Design the piece that touches the workpiece on a parallel gripper. It mounts on a rail that slides with the jaw. Datum: the rail's top face, y outward from the gripper's middle. The rail is 38 mm wide and, with the jaws closed, runs from y = 0.5 to y = 92. Along the rail runs a rib 23 mm wide and 6 mm high. On both sides of it, at x = ±15, are M4 threads 6 mm deep, every 6 mm from y = 16 to y = 76 with the jaws closed. Each jaw opens by 8 mm.

Between two of these, set in whichever holes suit, we grip parts from 20 to 100 mm across, up to 50 mm above the rail. Each presses with 275 N. Customers screw their own pads on with two M4, 15 mm apart. There is coolant and there are chips. A setter should be able to move one with a single key. 12,000 a year.

A setter moves this piece often, so it has to find its place by itself. A slot 23.1 mm wide straddles the rail's rib and keeps the finger square, and two M4 × 16 screws hold it. I mill it from 6061 and anodise it.

The gripping face stands 23.5 mm inward of the screws. In the outermost holes two closed fingers are 105 mm apart, and eight holes further in they are 9 mm apart. With 8 mm of travel and 6 mm steps, every size between is covered.

The blade is 22 mm wide and ends 52 mm above the rail. Behind it a 12 mm rib tapers toward the tip, since the bending moment falls off there too. At the foot, 275 N × 52 mm = 14.3 N m rests on two legs of 8.45 × 24 mm, about 9 MPa, so the shape is chosen for stiffness.

The pad threads lie 21 and 36 mm above the rail.

CAD program (CadQuery, mm):

```python
"""Finger. z = 0 is the gripper's mounting face, so the rail's top face lies at z = 55."""

import cadquery as cq

PITCH = 0.7
CLEARANCE = 4.5

JAW_TOP = 49
RAIL_L = 92
RAIL_T = 6
RAIL_RIB = 23
RAIL_ROW = 15
RAIL_TOP = JAW_TOP + RAIL_T
FOOT_W, FOOT_Y, FOOT_TOP, FOOT_SLOT, BLADE_ROOT = 40, (64, 88), 71, RAIL_RIB + 0.1, RAIL_TOP + RAIL_T + 0.3
SCREW_SEAT = 66
BLADE_W, BLADE_Y, BLADE_TIP, FINGER_RIB, PAD_HOLES = 22, 52.5, 107, 12, (76, 91)


def block(xs, ys, zs):
    return cq.Workplane("XY", origin=(xs[0], ys[0], zs[0])).box(
        xs[1] - xs[0], ys[1] - ys[0], zs[1] - zs[0], centered=False
    )


def upright_edges(x, y, z):
    """The pair of edges at x and -x."""
    return cq.selectors.NearestToPointSelector((x, y, z)) + cq.selectors.NearestToPointSelector((-x, y, z))


foot = (
    block((-FOOT_W / 2, FOOT_W / 2), FOOT_Y, (RAIL_TOP, FOOT_TOP))
    .edges("|Z")
    .fillet(3)
    .union(block((-BLADE_W / 2, BLADE_W / 2), (BLADE_Y, FOOT_Y[1] - 10), (RAIL_TOP, FOOT_TOP)))
    .edges(upright_edges(BLADE_W / 2, FOOT_Y[0], (RAIL_TOP + FOOT_TOP) / 2))
    .fillet(3.2)
)

finger_front = (
    block((-BLADE_W / 2, BLADE_W / 2), (BLADE_Y, FOOT_Y[1]), (FOOT_TOP, BLADE_TIP))
    .edges("|Y and >Z")
    .fillet(3)
)

blade = (
    block((-BLADE_W / 2, BLADE_W / 2), (BLADE_Y, FOOT_Y[0]), (FOOT_TOP, BLADE_TIP))
    .union(block((-FINGER_RIB / 2, FINGER_RIB / 2), (BLADE_Y, FOOT_Y[1]), (FOOT_TOP, BLADE_TIP)))
    .edges(upright_edges(FINGER_RIB / 2, FOOT_Y[0], (FOOT_TOP + BLADE_TIP) / 2))
    .fillet(3.2)
    .intersect(finger_front)
)

finger_side = (
    cq.Workplane("YZ")
    .polyline([
        (BLADE_Y, BLADE_ROOT),
        (FOOT_Y[0], BLADE_ROOT),
        (FOOT_Y[0], RAIL_TOP),
        (FOOT_Y[1], RAIL_TOP),
        (FOOT_Y[1], FOOT_TOP),
        (FOOT_Y[0], BLADE_TIP),
        (BLADE_Y, BLADE_TIP),
    ])
    .close()
    .extrude(FOOT_W / 2, both=True)
)

finger = (
    foot.union(blade)
    .intersect(finger_side)
    .cut(block((-FOOT_SLOT / 2, FOOT_SLOT / 2), (0, RAIL_L), (RAIL_TOP, BLADE_ROOT)))
    .copyWorkplane(cq.Workplane("XY", origin=(0, 0, FOOT_TOP)))
    .pushPoints([(x, sum(FOOT_Y) / 2) for x in (RAIL_ROW, -RAIL_ROW)])
    .cboreHole(CLEARANCE, 7.5, FOOT_TOP - SCREW_SEAT)
    .copyWorkplane(cq.Workplane("XZ", origin=(0, BLADE_Y, 0)))
    .pushPoints([(0, z) for z in PAD_HOLES])
    .cboreHole(3.3, 4, 5 + 2 * PITCH, 5 + 4 * PITCH)  # for gripping pads
)

result = finger
```
